On each end of a robot's two lift shafts, something has to keep the crank at its distance from the bearing. The shaft is 30 mm across there; the bearing's inner ring is 40 mm outside and its outer face lies 23 mm from the crank's, which is 54 mm across. An M6 screw in the shaft's end clamps the whole stack with up to 10 kN, and a rod passes 30 mm from the shaft's axis. Four go into each robot, 8,000 a year.

This is a plain sleeve in compression, so I turn it from S355 tube. Its length of 23 mm sets the crank's position, and both ends must be square, or the clamp would bend the shaft.

I bore it to 30.3, so it slides over the 30 mm shaft without a fit of its own, with a 0.5 mm lead-in at one end. The outside is 36. That keeps it on the bearing's 40 mm inner ring and away from the seal and outer ring, which must not be clamped. It also leaves 12 mm to the passing rod.

The section is π/4 × (36² − 30.3²) = 297 mm², so 10 kN gives 34 MPa, far below the steel's yield.

The model, in FreeCAD:

```python
"""Shaft spacer."""

import FreeCAD as App
import Part
from FreeCAD import Vector

JOURNAL_D = 30
CRANK_Y = 156
BLOCK_Y = 120
BLOCK_W = 26
BEARING_W = 16


def bored(shape, d, start, end, lead=0.8):
    """A bore with a lead-in at its start."""
    at = Vector(0, 0, start)
    way = Vector(0, 0, 1 if end > start else -1)
    hole = Part.makeCylinder(d / 2, abs(end - start), at, way)
    cone = Part.makeCone(d / 2 + lead, d / 2, lead, at, way)
    return shape.cut(hole).cut(cone)


BEARING_Y = BLOCK_Y + BLOCK_W / 2 - BEARING_W
SPACER = (JOURNAL_D + 0.3, 36, CRANK_Y - BEARING_Y - BEARING_W)

p = Part.makeCylinder(SPACER[1] / 2, SPACER[2])
result = bored(p, SPACER[0], SPACER[2], 0, 0.5)
Part.show(result)
```
